- A quadcopter's pouch cell, 2.9 g, lies over its circuit board. Two of these pieces, one each side of the centre line, hold it there and keep it off the chips.
- Datum: centre of the board's top face, x lengthwise.
- Board: chips up to 0.9 mm high fill the middle out to |y| = 2.9. Bare lanes run from |y| = 3.2 to 8.2, and from x = -7 to 7.
- Cell: x -7.4 to 9.6, |y| up to 7, with its lower edges rounded to 1 mm. Its underside may be up to 1.8 mm above the board.
- A 0.5 mm aerial wire has to be held beside the cell on one side, at |y| = 7.6.
- A 1 m fall can drive the cell down with about 30 N.
- The cell must peel off for replacement.
- 400,000 a year, for use indoors.

The pouch is soft and has no fixing points, so it is best stuck down on something that gives. Double-sided foam tape does the holding and the spacing in one piece, needs no curing and lets the cell be peeled off. A steel-rule die cuts it.

At 1.5 mm thick it leaves 0.6 mm between the cell and the tallest chip. The strip is 13 × 3.3 mm with 0.5 mm corners and fits the bare lane. Centred at |y| = 6.15, it reaches from 4.5 to 7.8. The inner part sticks to the flat of the cell, and the outer margin is left for the aerial.

The flat contact is about 13 × 1.5 mm on each strip, 39 mm² together. A 30 N blow puts nearly 0.8 MPa on it, which will flatten the foam and may bring the cell down on the chips. That needs a drop test.

CAD program (CadQuery, mm):

```python
"""Cell pad. The origin is the centre of its underside, which sits on the board's top face at x = 0.2, y = 6.15 or -6.15."""

import cadquery as cq

PAD_L, PAD_W, PAD_T, PAD_R = 13, 3.3, 1.5, 0.5  # two strips of double-sided foam tape hold the cell 0.6 clear of the chips

result = (
    cq.Workplane("XY")
    .rect(PAD_L, PAD_W)
    .extrude(PAD_T)
    .edges("|Z")
    .fillet(PAD_R)
)
```
